One rotor of an underwater dredging auger is a stainless steel tube, 168 mm in outside diameter, with a right-handed screw blade welded round it. The blade starts flush with the tube's outer end and covers about 250 mm of its length. It is made up of three equal segments, welded end to end, and this is the segment. At 100 rpm the rotor must move 12 m³/h of sludge and gravel along the tube. A hood with an inside radius of 155 covers its top and rear, a steel edge at the hood's rear foot stands 152 from the axis, and gravel up to 15 mm must not wedge in between. The drive stalls at 200 N m. The yearly need is 180 segments.

The hood sets the blade's outside. A diameter of 270 leaves 20 mm under it and 17 at the edge at its foot, enough that gravel rolls through instead of wedging. Between 270 and the 168 tube, a pitch of 112 sweeps 0.0351 × 0.112 × 6,000 = 23.6 m³/h, so the rotor needs to run just over half full.

Each segment winds through 270 degrees and is 84 long. Three of them make 252 mm, or two and a quarter turns, with no odd piece left over. It is cut by laser as an open flat ring from 4 mm 304 and pressed to its pitch in one form. The inner edge stands 0.1 off the tube, and the arc is 0.1 degree short, so that the segments go on before they are welded.

At stall the rim pushes with 200 / 0.135 = 1.5 kN, and, with a friction of 0.3, about 3.3 kN along the axis. A stone caught at the very rim can therefore bend it. I accept that: a thicker blade would be harder to press, and a bent segment can be straightened or cut out.

CAD program (FreeCAD, mm):

```python
"""Left flight."""

import FreeCAD as App
import Part
from FreeCAD import Vector

RIGHT, LEFT = (-1, 1)
FLIGHT_D = 270
FLIGHT_T = 4
FLIGHT_PITCH = 112
FLIGHT_ARC = 270
ROOT_GAP = 0.1  # degrees between two segments of a flight, filled by their weld
CORE_D = 168


def helical(side, r0, r1, z0, z1, arc=FLIGHT_ARC):
    """A band between two radii and two heights that winds inward from +x; the right rotor's is left-handed."""
    path = Part.makeHelix(FLIGHT_PITCH, FLIGHT_PITCH * arc / 360, r1, 0, side == RIGHT)
    path.rotate(Vector(0, 0, 0), Vector(1, 0, 0), 180)
    profile = Part.makePolygon([
        Vector(r0, 0, z0),
        Vector(r1, 0, z0),
        Vector(r1, 0, z1),
        Vector(r0, 0, z1),
        Vector(r0, 0, z0),
    ])
    return Part.Wire(path).makePipeShell([profile], True, True)


side = LEFT

result = helical(side, CORE_D / 2 + 0.1, FLIGHT_D / 2, -FLIGHT_T, 0, arc=FLIGHT_ARC - ROOT_GAP)
Part.show(result)
```
